Thigh length on a leg exerciser is set by sliding this arm in and out of a clamp. Its other end is hinged to the machine's base.

Datum: the clamp's mouth, on its axis, with the arm fully out.
- Clamp bore: 16 mm, 43 mm deep. The arm slides in by 90 mm from the datum position, into a tube of 17 mm bore.
- Hinge axis: 181 mm out and 51 mm below, crosswise. A 6 mm pin runs in a bush of 8 mm outside diameter and 16 mm length.
- The base's fork is 16.6 mm wide, and its floor is 16 mm from the hinge axis.
- A stop plug is held in the inner end by a 2 mm cross pin, 5 mm from that end.
- Ten marks, 10 mm apart, are read at the mouth.
- Load: 540 N at the hinge, aimed at a point 412 mm back and 89 mm up from it.
- 4,000 a year, wiped daily.

One bent tube does the whole job: it slides, drops to the hinge and needs no weld. It is 304, 16 mm with a 2.5 mm wall, bent on a mandrel to a 24 mm radius.

The load passes about 45 mm below the tube's axis at the bend. That gives 540 × 45 = 24 N m, or 78 MPa on 312 mm³, well below the yield of 304.

At full reach the inner end still fills all 43 mm of the clamp. The tube is ground to 15.9 mm over 138 mm: the clamp's depth, the 90 mm of travel and 5 mm spare. The bend stays at its drawn size.

The lower leg ends 9 mm past the hinge axis, so it turns freely above the fork's floor. An 8 mm cross hole takes the bush. The ten marks are 1 mm wide and 0.3 mm deep, cut on top, where a nurse sees them.

The model, in CadQuery:

```python
"""Inner arm, fully out: y runs outward along the clamp's axis, z is up, and the clamp's mouth is at y = 231."""

import cadquery as cq

INNER_D = 16
GROUND_D = 15.9  # the inner tubes are ground to this (h8) where they slide in their collars
INNER_WALL = 2.5
ARM_TUBE_END = 188
ARM_L, ARM_LEG, ARM_BEND_R, ARM_STUB = 412, 51, 24, 9
THIGH_SCALE = {thigh: (thigh - 490) // 2 for thigh in range(310, 491, 20)}
ARM_TRAVEL = (min(THIGH_SCALE.values()), max(THIGH_SCALE.values()))
COLLAR_L = 23
ARM_COLLAR = 208
GUIDE_PIN_D = 2
GUIDE_PIN_AT = 5
TICK = (1, 0.3)


def ground(y0, y1):
    """Sizes an inner tube where it slides."""
    return (
        cq.Workplane("XZ", origin=(0, y0, 0))
        .circle(INNER_D)
        .circle(GROUND_D / 2)
        .extrude(y0 - y1)
    )


def ticks(places):
    """The ticks of a length scale, on top of an inner tube."""
    return (
        cq.Workplane("XY", origin=(0, 0, GROUND_D / 2 - TICK[1]))
        .pushPoints([(0, y) for y in places])
        .rect(8, TICK[0])
        .extrude(INNER_D)
    )


ARM_INNER_START = ARM_TUBE_END - ARM_TRAVEL[1]
ARM_INNER_PATH = (
    cq.Workplane("YZ")
    .moveTo(ARM_INNER_START, 0)
    .lineTo(ARM_L - ARM_BEND_R, 0)
    .tangentArcPoint((ARM_L, -ARM_BEND_R), relative=False)
    .lineTo(ARM_L, -ARM_LEG - ARM_STUB)
)
ARM_TICKS = sorted(ARM_COLLAR + COLLAR_L - reach for reach in THIGH_SCALE.values())  # read at the collar's mouth
ARM_GROUND = (ARM_INNER_START, ARM_TICKS[-1] + 5)

leg_hole = cq.Workplane("YZ").moveTo(ARM_L, -ARM_LEG).circle(8 / 2).extrude(INNER_D, both=True)
pin_hole = (
    cq.Workplane("YZ")
    .moveTo(ARM_INNER_START + GUIDE_PIN_AT, 0)
    .circle(GUIDE_PIN_D / 2)
    .extrude(INNER_D, both=True)
)

result = (
    cq.Workplane("XZ", origin=(0, ARM_INNER_START, 0))
    .circle(INNER_D / 2)
    .circle(INNER_D / 2 - INNER_WALL)
    .sweep(ARM_INNER_PATH)
    .cut(ground(*ARM_GROUND))
    .cut(leg_hole)
    .cut(pin_hole)
    .cut(ticks(ARM_TICKS))
)
```
